A truck radiator hangs between two rubber chassis mounts, and this part reaches from its side to one of them. The radiator's side is a vertical steel channel of 2 mm sheet, whose outer face is flat over a width of 93. The mount's M12 bolt is vertical and stands 72 out from that face, on its middle line, and the part rests on the mount's flat top. Above the mount, at least 200 of the channel's height is free. Road shocks of 3 g press down with 650 N at the bolt. The place is open to spray and road salt. Each radiator has two, 40,000 a year.

This is a bracket bent by 650 N at a lever of 72. A plain L of 4 mm steel, 66 wide at the fold, would have a section modulus of 66 × 16 / 6 = 176 mm³ and see 650 × 70 / 176 = 259 MPa in its upright leg, above the yield of S235. So I turn up flanges along both legs. They taper toward the ends and meet at the corner in a mitre, which is welded shut. The two welds are about 39 long. With a full 4 mm throat they bring the bending stress to about 20 MPa.

A progressive die stamps the flat shape with reliefs at the corner, turns up the flanges and folds the foot. S235 suits the bends and the welds.

The upright is 160 high and 86 wide. Its long edges curve away from the channel with an outer radius of 8, so it touches over the middle 70 only. Each bead lies in the groove under the bend, where the channel's flat runs on for 11 mm past the line of contact. The foot has a 13.5 hole for the M12 bolt. Powder coating comes after welding, against the salt.

CAD program (FreeCAD, mm):

```python
"""Outrigger. A channel folded to an L; the tapered flanges meet in a mitre and form the gussets."""

import FreeCAD as App
import Part
from FreeCAD import Vector

RIG_H = 160
RIG_L = 112
RIG_T = 4
RIG_R = 4
RIG_W, MOUNT_X, MOUNT_HOLE = 86, 72, 13.5  # for an M12 chassis mount
RELIEF, MITRE, MITRE_GAP = 10, (42, 33), 0.5  # the mitre is welded shut and carries the foot; it is drawn without its bead
UPRIGHT_EDGE = [(35, 52), (12, RIG_H)]
FOOT_EDGE = [(68, 19), (104, 8.5)]  # the flange stops short of the tip
RIG_WAIST, RIG_TIP_R = 66, 6  # the web between the corner reliefs, and at the tip
UPRIGHT_FLANGE = [(0, RELIEF), (RELIEF, RELIEF), MITRE, *UPRIGHT_EDGE, (0, RIG_H)]
FOOT_FLANGE = [(RELIEF + MITRE_GAP, 0), (RELIEF + MITRE_GAP, RELIEF - MITRE_GAP), (MITRE[0] + MITRE_GAP, MITRE[1] - MITRE_GAP), *FOOT_EDGE, (FOOT_EDGE[-1][0], 0)]


def edge_at(shape, x, y, z):
    """The edge whose middle is nearest to the point."""
    return min(shape.Edges, key=lambda e: e.CenterOfMass.distanceToPoint(Vector(x, y, z)))


def prism(points, width):
    """An (x, z) outline extruded to a width centred on y = 0."""
    corners = [Vector(x, -width / 2, z) for x, z in points]
    return Part.Face(Part.makePolygon(corners + corners[:1])).extrude(Vector(0, width, 0))


def channel(width, height, length, t, r):
    """A bent U with its back on x = 0, open toward +x."""
    y = width / 2
    outer = Part.makeBox(height, width, length, Vector(0, -y, 0))
    outer = outer.makeFillet(r + t, [edge_at(outer, 0, s * y, length / 2) for s in (-1, 1)])
    inner = Part.makeBox(height - t, width - 2 * t, length, Vector(t, t - y, 0))
    inner = inner.makeFillet(r, [edge_at(inner, t, s * (y - t), length / 2) for s in (-1, 1)])
    return outer.cut(inner)


upright = channel(RIG_W, MITRE[0] + 1, RIG_H, RIG_T, RIG_R)
upright = upright.common(prism(UPRIGHT_FLANGE, 2 * RIG_W))

foot = channel(RIG_W, MITRE[0] + 1, RIG_L, RIG_T, RIG_R)
foot.Placement = App.Placement(Vector(0, 0, 0), App.Rotation(Vector(1, 0, 1), 180))  # lies along x, open toward +z
foot = foot.common(prism(FOOT_FLANGE, 2 * RIG_W))

rigger = prism([(0, 0), (RIG_L, 0), (RIG_L, RIG_T), (RIG_T, RIG_T), (RIG_T, RIG_H), (0, RIG_H)], RIG_WAIST)
rigger = rigger.makeFillet(RIG_R, [edge_at(rigger, RIG_T, 0, RIG_T)])
rigger = rigger.makeFillet(RIG_R + RIG_T, [edge_at(rigger, 0, 0, 0)])
rigger = rigger.makeFillet(RIG_TIP_R, [edge_at(rigger, RIG_L, s * RIG_WAIST / 2, RIG_T / 2) for s in (-1, 1)])
rigger = rigger.multiFuse([upright, foot]).removeSplitter()

mount = Part.makeCylinder(MOUNT_HOLE / 2, RIG_T, Vector(MOUNT_X, 0, 0))

result = rigger.cut(mount)
Part.show(result)
```
